- Holds a laser rangefinder between two clamping pivots, so that it can be pitched by hand.
- Datum: the pivot axis, midway between the pivots.
- Rangefinder: hangs below; its back is 17.5 mm under the axis. Mounting ears 35 × 36 mm, four M3 screws on 27.5 × 30 mm, centred 3.5 mm forward.
- Each side: a steel friction ring, 24 mm across, bears on the part at 24 mm from the middle. An M6 stud comes in along the axis and needs a fixed nut with an 8.75 mm serrated shank.
- Each side also needs a 4 mm stop pin, 8.5 mm above the axis, pressed in.
- Load: 1 kg at the lenses, 56.5 mm below the axis. Someone may push there with 50 N against the stop.
- Made 120 times a year; dry indoor use.

Two cheeks and a floor are a channel, so the part is cut from 1.9 mm 5052 sheet and bent twice. It is 48 mm wide outside, which puts the cheeks where the rings bear.

Each cheek ends in a round ear of 12.5 mm radius. That backs the whole 24 mm ring and leaves 2 mm of metal outside the stop pin. The nut's hole is 8.7 mm, 0.05 mm under the serrated shank, and 2.2 mm remain between it and the pin. Below the ears the edges slope out to a floor 37.5 mm long, just more than the sensor's 36 mm ears.

A 50 N push gives 2.8 N·m, or 165 N on each pin when both touch. In 1.9 mm of sheet that is 165 / (4 × 1.9) = 22 MPa of average bearing pressure, as long as the clamped ring keeps the pin from tipping.

Nut and pin holes are finished after bending, in a jig, so that both sides share one axis.

The model, in OpenSCAD:

```openscad
// Cradle. Origin on the pivot axis, midway between the pivots; forward is -y.

$fn = 96;
eps = 0.01;

PIN_FIT = 0.02;
CLEAR_M3 = 3.4;
CRADLE_W = 48;
CRADLE_T = 1.9;
CRADLE_BEND = 2;
CRADLE_DROP = 17.5;
CRADLE_Y = [-22.5, 15];
CRADLE_EAR = 12.5;
CRADLE_STRAIGHT = 6;
STOP_R = 8.5;
STOP_D = 4;
CLINCH_HOLE = 8.7;
SENSOR_Y = -3.5;
SENSOR_HOLES = [27.5, 30];

// A rectangle with rounded corners, centred on x and standing on y = 0.
module rounded(w, h, r) {
    offset(r) offset(delta = -r)
        translate([-w / 2, 0]) square([w, h]);
}

// The bent sheet's section (x, z).
module channel() {
    translate([0, -CRADLE_DROP])
        difference() {
            rounded(CRADLE_W, 2 * CRADLE_DROP, CRADLE_BEND + CRADLE_T);
            translate([0, CRADLE_T])
                rounded(CRADLE_W - 2 * CRADLE_T, 3 * CRADLE_DROP, CRADLE_BEND);
        }
}

// The side outline (y, z): slanted edges run tangent into the round ear.
module cheek() {
    hull() {
        circle(CRADLE_EAR);
        translate([CRADLE_Y[0], -CRADLE_DROP])
            square([CRADLE_Y[1] - CRADLE_Y[0], CRADLE_STRAIGHT]);
    }
}

// A hole through both cheeks at height z.
module cheek_holes(z, d) {
    translate([0, 0, z]) rotate([0, 90, 0])
        cylinder(d = d, h = CRADLE_W + 2 * eps, center = true);
}

module cradle() {
    difference() {
        intersection() {
            rotate([90, 0, 0])
                linear_extrude(2 * CRADLE_W, center = true) channel();
            rotate([90, 0, 90])
                linear_extrude(2 * CRADLE_W, center = true) cheek();
        }

        cheek_holes(0, CLINCH_HOLE);
        cheek_holes(STOP_R, STOP_D - PIN_FIT);

        // sensor screws
        for (x = [-1, 1], y = [-1, 1])
            translate([x * SENSOR_HOLES[0] / 2, SENSOR_Y + y * SENSOR_HOLES[1] / 2, -CRADLE_DROP - eps])
                cylinder(d = CLEAR_M3, h = CRADLE_T + 2 * eps);
    }
}

cradle();
```
